- Sits in the lower end of a container plug, carries the valve's spring and limits the valve's lift. The whole flow passes through it.
- Datum: the plug's container end; distances inward.
- Plug bore: 15.5 at the datum, narrowing 0.5° per side. A groove, 16.3 in diameter, runs from 4.5 to 6.
- Spring: 12.5 outside, 7.5 inside; its end belongs at 7.7.
- Valve: its end, a ring of 13.1 to 14.8 diameter, lies at 21.7 when shut and must stop at 18.3.
- About 2 N of spring force toward the container, plus flow thrust on the open valve.
- 10 L/min either way; no pockets that cannot be rinsed.
- Users take it out to renew the valve.
- Acids, 5 to 50 °C, no metal; 5,000 a year.

A thread here would trap acid, so the holder snaps in. It is a slit PFA sleeve with a 16.1 barb whose square face bears on the groove's outer wall, against the spring.

To pass the bore, which has narrowed to 15.42 at the groove, the barb must give up π × 0.68 = 2.1 mm of circumference. The slit is 2.5 wide at that end, so it closes without stretching anything. Users must also pinch the holder out again, but it sits 4.5 mm deep with its barb in the groove, and a plain sleeve has nothing by which to draw the slit's edges together. So two lugs stand in the funnel for needle-nose pliers to pinch, one along each edge of the slit, 1.5 mm thick and clear of the 9 mm hole. They reach 3 mm past the sleeve's end, which is still 1.5 mm inside the plug: if they were flush, jaws 1.5 mm thick would meet the funnel's slope with less than 1 mm to grip. The lugs' ends are 2.4 mm apart, enough for the barb's 2.1. Holes for circlip pliers would end against the spring and trap acid. The slit also lets the flow rinse the bore round the sleeve.

The sleeve reaches to 18.3, where its rim stops the valve. It is 15.2 outside and 13.1 inside, thinning to about 0.85 mm at the rim, since spring, valve and bore leave no more.

The spring's floor has a 9 mm hole, wider than the spring's own 7.5, and a funnel opens it to 14.5 toward the container.

It is injection moulded, parted at the barb and gated opposite the slit, which the tool forms.

CAD program (FreeCAD, mm):

```python
"""Spring holder. Seats the spring and stops the valve. Its slit lets the barb snap in, and the flow rinse the bore round it."""

from math import radians, tan
import FreeCAD as App
import Part
from FreeCAD import Vector

DRAFT, BORE_DRAFT = 0.75, 0.5
EDGE = 0.3  # broken edges
PLAY = 0.3  # across a running fit
PLUG_L = 57.7
HOLDER_Z, HOLDER_MOUTH = 4.5, 14.5
HOLDER_D, HOLDER_BORE, HOLDER_BARB, HOLDER_SLIT = 15.2, 9, 16.1, 2.5
HOLDER_GROOVE_W = 1.5
LUG_Z, LUG_T, LUG_IN, LUG_OUT = 1.5, 1.5, 9.5, 14  # pliers pinch the lugs to free the barb from its groove
POCKET_D = 12.8
PLUG_POCKET_Z = 17
PLUG_VALVE_L = 36
LIFT = 3.4
SPRING_FITTED = 33
HOLDER_FLOOR = PLUG_L - PLUG_POCKET_Z - SPRING_FITTED
FUNNEL = [(HOLDER_BORE - 0.1, HOLDER_FLOOR), (HOLDER_BORE, HOLDER_FLOOR - 0.8), (HOLDER_MOUTH, HOLDER_Z)]


def draft(length, angle=DRAFT):
    """What the draft adds to a diameter over this length."""
    return 2 * length * tan(radians(angle))


def outline(*points):
    return Part.Face(Part.makePolygon([*points, points[0]]))


def half_section(*points):
    """Half of a round piece's section, from (diameter, z) points."""
    return outline(*[Vector(d / 2, 0, z) for d, z in points])


tip, pocket, ramp = PLUG_L - PLUG_VALVE_L - LIFT, POCKET_D + PLAY, HOLDER_Z + HOLDER_GROOVE_W
taper = draft(tip - HOLDER_FLOOR, BORE_DRAFT)
section = half_section(*FUNNEL, (HOLDER_BARB, HOLDER_Z), (HOLDER_BARB, HOLDER_Z + 2 * EDGE), (HOLDER_D, ramp),
                       (HOLDER_D - draft(tip - ramp, BORE_DRAFT), tip), (pocket + taper, tip), (pocket, HOLDER_FLOOR))
holder = section.revolve(Vector(0, 0, 0), Vector(0, 0, 1), 360)

top = (HOLDER_SLIT + draft(tip - HOLDER_Z)) / 2
bottom = (HOLDER_SLIT - draft(HOLDER_Z)) / 2
slit = outline(Vector(0, -bottom, 0), Vector(0, bottom, 0), Vector(0, top, tip), Vector(0, -top, tip))
# The lugs start as one block, rooted in the spring's floor, and the slit parts them
root = HOLDER_FLOOR - 0.8
slope = draft(root - LUG_Z)
ring = half_section((LUG_IN + slope, LUG_Z), (LUG_OUT - slope, LUG_Z), (LUG_OUT, root), (LUG_IN, root))
ring = ring.revolve(Vector(0, 0, 0), Vector(0, 0, 1), 360)
sides = outline(Vector(0, -bottom - LUG_T, 0), Vector(0, bottom + LUG_T, 0), Vector(0, top + LUG_T, tip), Vector(0, -top - LUG_T, tip))
lugs = ring.common(sides.extrude(Vector(-HOLDER_D, 0, 0)))
holder = holder.fuse(lugs).cut(slit.extrude(Vector(-HOLDER_D, 0, 0)))

result = holder
Part.show(result)
```
